A suction pad grips the painted steel face of a sandwich panel. A sponge ring seals its edge, and this part, inside the ring, takes the pressure and gives the grip. The datum is the pad's centre and the floor of its recess.

- The recess is 242 × 322 mm with 56 mm corner radii.
- The sponge ring stands against the recess's wall. It is 14 mm wide and 18 mm high, and should give by a third before this part touches the panel.
- A strainer, 17 mm in diameter and 10 mm high, stands on the long centre line, 114 mm from the centre. Air must reach it from the whole pad.
- Suction presses the panel on with 4.0 kN. An upright panel's weight pulls with up to 1 kN, along the pad's long side when the panel stands on end.
- It must not mark paint, and lives in sun and rain.
- 320 a year.

A third of the 18 mm ring is 6 mm, so this part must stand 12 mm high: an 8 mm base with 4 mm ribs.

EPDM withstands sun and rain and is soft on paint. The ribbed face and 320 pieces a year justify a mould. It is transfer moulded, with the mould parting at the flat back, where the sprue's mark disappears under the glue.

The base measures 213.6 × 293.6 mm. It leaves the ring a groove with 0.2 mm to spare, so the liner also keeps the ring in place.

The 31 ribs are 5 mm wide, 9 mm apart, and run across the pad, square to the pull of a panel that stands on end. They offer roughly 31,000 mm², so 4.0 kN presses them on with about 0.13 MPa. The channels between them carry air out to a border that runs round the ribs, 3 mm wide along the long sides and 9.3 mm at the ends.

An 18 mm hole passes the strainer, whose top stays 2 mm below the ribs.

CAD program (CadQuery, mm):

```python
"""Pad liner."""

import cadquery as cq

PAD_L = 330
PAD_W = 250
PAD_R = 60
PAD_RIM = 4
PAD_PORT = 114
LINER_T, TREAD_PITCH, TREAD_W, TREAD_H = 8, 9, 5, 4
SEAL_W = 14


def pad_outline(inset):
    return (
        cq.Sketch()
        .rect(PAD_W - 2 * inset, PAD_L - 2 * inset)
        .vertices()
        .fillet(PAD_R - inset)
        .reset()
    )


edge = PAD_RIM + SEAL_W + 0.2
field = edge + 3

liner = cq.Workplane("XY").placeSketch(pad_outline(edge)).extrude(LINER_T)

top = cq.Workplane("XY", origin=(0, 0, LINER_T))
treads = (
    top.rarray(PAD_W, TREAD_PITCH, 1, int((PAD_L - 2 * field) // TREAD_PITCH))
    .rect(PAD_W, TREAD_W)
    .extrude(TREAD_H)
    .intersect(top.placeSketch(pad_outline(field)).extrude(TREAD_H))
)

port = cq.Workplane("XY").center(0, -PAD_PORT).circle(9).extrude(LINER_T + TREAD_H)

result = liner.union(treads).cut(port)
```
